- Upright screen across the lower end of a chute that feeds ring cores onto a track. Cores lying flat must pass; cores on edge or stacked in pairs must not. It also keeps cores from hopping off the track behind it.
- Cores: 20 mm across, 8 mm high.
- Datum: chute's middle, at its underside where the screen crosses it.
- Chute: stainless steel, 26 mm wide outside, walls 9 mm high, falling at 12.5°. The screen is fixed to its sides.
- A flat core's top is 10 mm above datum there, a stacked pair's 18 mm, a standing core's about 22 mm.
- The track lies 6 mm behind the screen and, seen down the chute, runs off to the right; its cores' tops reach 5 mm above datum.
- A gripper works further right: keep within 71 mm of the chute's middle.
- Light knocks only. Make 60 a year.

The screen sorts by height, so its gate is the part that matters. The gate's top is 16.8 mm above datum. A flat core passes with nearly 7 mm to spare, while a stacked pair at 18 mm and a standing core at 22 mm are held back.

The gate is 26.1 mm wide and open at the bottom. The plate drops over the 26 mm chute and can be welded to both walls with hardly a gap.

The plate is 92 mm wide and 55 mm high. It reaches 69.5 mm to the right, along the track, which keeps it just clear of the gripper. It rises 51 mm above datum, well over the cores' tops, to catch those that hop.

I laser cut it from 1.5 mm stainless 304, which welds to the chute and needs no coating. The top edge is folded back toward the track by 10 mm. This stiffens a thin plate held only at its foot, and puts a round bend on top; cut edges remain along the lip and at the sides. Tumbling takes off the burrs.

CAD program (build123d, mm):

```python
"""Chute apron. The brief's datum lies at x 89.5, y -230, z 167.15; -y is down the chute, toward the track, and -x is right."""

from functools import cache
from build123d import *

X = Vector(1, 0, 0)
Z = Vector(0, 0, 1)
CUT = Mode.SUBTRACT


def mid(span):
    return (span[0] + span[1]) / 2


def size(span):
    return span[1] - span[0]


def about(centre, width):
    return centre - width / 2, centre + width / 2


TABLE_Z = 850
TOP = Pos(0, 0, TABLE_Z)
SHEET_T = 1.5
NEST_X = 380
LANE_END = 94.5
BOWL_Z = 172
BOWL = TOP * Pos(385, 180, BOWL_Z)
SPOUT_X = NEST_X + LANE_END - BOWL.position.X
GUTTER_W = 26
APRON_X, APRON_Y, APRON_Z, APRON_GATE, APRON_LIP = (20, 112), -230, (163, 218), 184, 10  # stands across the foot of the chute, and stops cores that tumble


def at_x(x):
    return Plane.YZ.offset(x)


def outline(plane, corners):
    """A sketch through corners (u, v), or (u, v, radius) where one is rounded."""
    with BuildSketch(plane) as sketch:
        Polygon(*[corner[:2] for corner in corners], align=None)
        for u, v, *radius in corners:
            if radius:
                fillet(sketch.vertices().sort_by_distance((u, v, 0))[0], radius[0])
    return sketch.sketch


def folded(plane, path, t):
    """The section of a bent sheet that lies to the left of path. Bends have the inside radius t, or a corner's third number."""
    points = [Vector(*corner[:2]) for corner in path]
    runs = [(b - a).normalized() for a, b in zip(points, points[1:])]
    near, far = [], []
    for k, (point, corner) in enumerate(zip(points, path)):
        before, after = runs[max(k - 1, 0)], runs[min(k, len(runs) - 1)]
        across = point + Z.cross(before + after) * (t / (1 + before.dot(after)))
        inside, left = corner[2] if len(corner) > 2 else t, before.cross(after).Z > 0
        bend = 0 < k < len(runs)
        near.append((point.X, point.Y, *[inside + t * left] * bend))
        far.append((across.X, across.Y, *[inside + t * (not left)] * bend))
    return outline(plane, near + far[::-1])


def block(x, y, z, mode=Mode.ADD):
    with Locations((mid(x), mid(y), mid(z))):
        Box(size(x), size(y), size(z), mode=mode)


@cache
def make_chute_apron():
    (low, high), gate = APRON_Z, about(SPOUT_X, GUTTER_W + 0.1)
    with BuildPart() as apron:
        extrude(folded(at_x(APRON_X[0]), [(APRON_Y + SHEET_T, low), (APRON_Y + SHEET_T, high), (APRON_Y - APRON_LIP, high)], SHEET_T), size(APRON_X), dir=X)
        block(gate, about(APRON_Y, 4 * SHEET_T), (low, APRON_GATE), CUT)
    return apron.part


result = make_chute_apron()
```
